Inside the leg of a trailer jack, this part turns the rotation of a Tr18 x 4 screw into lift, and pushes 8 kN into the top of a tube of 50.8 mm outside and 44.8 mm bore without turning in it under 15 N m. With its top face as datum, it rises until it meets the screw's 24 mm collar, below which the screw has a plain neck 15.7 mm thick and 6 mm long; a fixed key 6 mm wide reaches in to 23.9 mm from the axis and runs in the tube's 6.5 mm keyway, which is open at the top. The outer tube round it has a 51.6 mm bore, grease arrives above the collar and must reach the thread with the leg wound in, and 10,000 are made a year.

The shape has steps, a notch and a groove that all lie along one axis, so I sinter it in steel and tap the thread afterwards.

A flange 6 mm thick and as wide as the tube rests on the tube's end and carries the load, so the side fixing doesn't. The 44.5 mm body enters the bore. Four drilled pockets, 20 mm below the top, take dimples pressed in from the tube's wall. These stop rotation, with about 170 N on each.

The thread is 30 mm long, or 7.5 turns: 8000 / (π × 16 × 2 × 7.5) = 10.6 MPa on its flanks. Above it, a 20 mm recess 6 mm deep clears the screw's neck, which is too thick for the nut's thread to pass.

A 6.5 mm notch in the flange lets the key through and lines the nut up with the keyway. A groove 3 mm deep across the top leads grease under the collar.

CAD program (CadQuery, mm):

```python
"""Lift nut."""

import math

import cadquery as cq

INNER_D, INNER_WALL = 50.8, 3
INNER_BORE = INNER_D - 2 * INNER_WALL
TUBE_PLAY = 0.3  # of what is staked in a raw bore
DIMPLES = 4
KEYWAY_W = 6.5
SCREW_D = 18
SCREW_NECK = 6
NUT_D, NUT_L, NUT_FLANGE, NUT_RECESS_D = INNER_BORE - TUBE_PLAY, 36, 6, 20
NUT_POCKET_Z, POCKET_D, POCKET_DEPTH, GREASE_WAY_W, GREASE_WAY_H = 20, 7.8, 3, 6, 3


def turned(*profile):
    """A solid about z from (radius, z) points."""
    return cq.Workplane("XZ").polyline(profile).close().revolve(360, (0, 0), (0, 1))


def grease_way():
    """A groove across the nut's top, which leads grease under the collar to the thread."""
    top = GREASE_WAY_W / 2
    bottom = top - GREASE_WAY_H / math.tan(math.radians(70))
    return (
        cq.Workplane("XZ")
        .polyline([(-top, 0), (-bottom, -GREASE_WAY_H), (bottom, -GREASE_WAY_H), (top, 0)])
        .close()
        .extrude(INNER_D, both=True)
    )


body, flange = NUT_D / 2, INNER_D / 2
nut = turned((NUT_RECESS_D / 2, 0), (NUT_RECESS_D / 2, -SCREW_NECK), (SCREW_D / 2, -SCREW_NECK), (SCREW_D / 2, -NUT_L),
             (body, -NUT_L), (body, -NUT_FLANGE), (flange, -NUT_FLANGE), (flange, 0))

pocket = (
    cq.Workplane("XZ", origin=(0, body, -NUT_POCKET_Z))
    .circle(POCKET_D / 2)
    .extrude(POCKET_DEPTH)
)
for i in range(DIMPLES):
    nut = nut.cut(pocket.rotate((0, 0, 0), (0, 0, 1), (i + 0.5) * 360 / DIMPLES))

nut = nut.cut(grease_way())

# lets the key pass, and lines the pockets up with the tube's keyway
keyway = (
    cq.Workplane("XY")
    .box(KEYWAY_W, INNER_D, NUT_FLANGE, centered=(True, False, False))
    .translate((0, 0, -NUT_FLANGE))
    .cut(cq.Workplane("XY").circle(body).extrude(-NUT_FLANGE))
)
result = nut.cut(keyway)
```
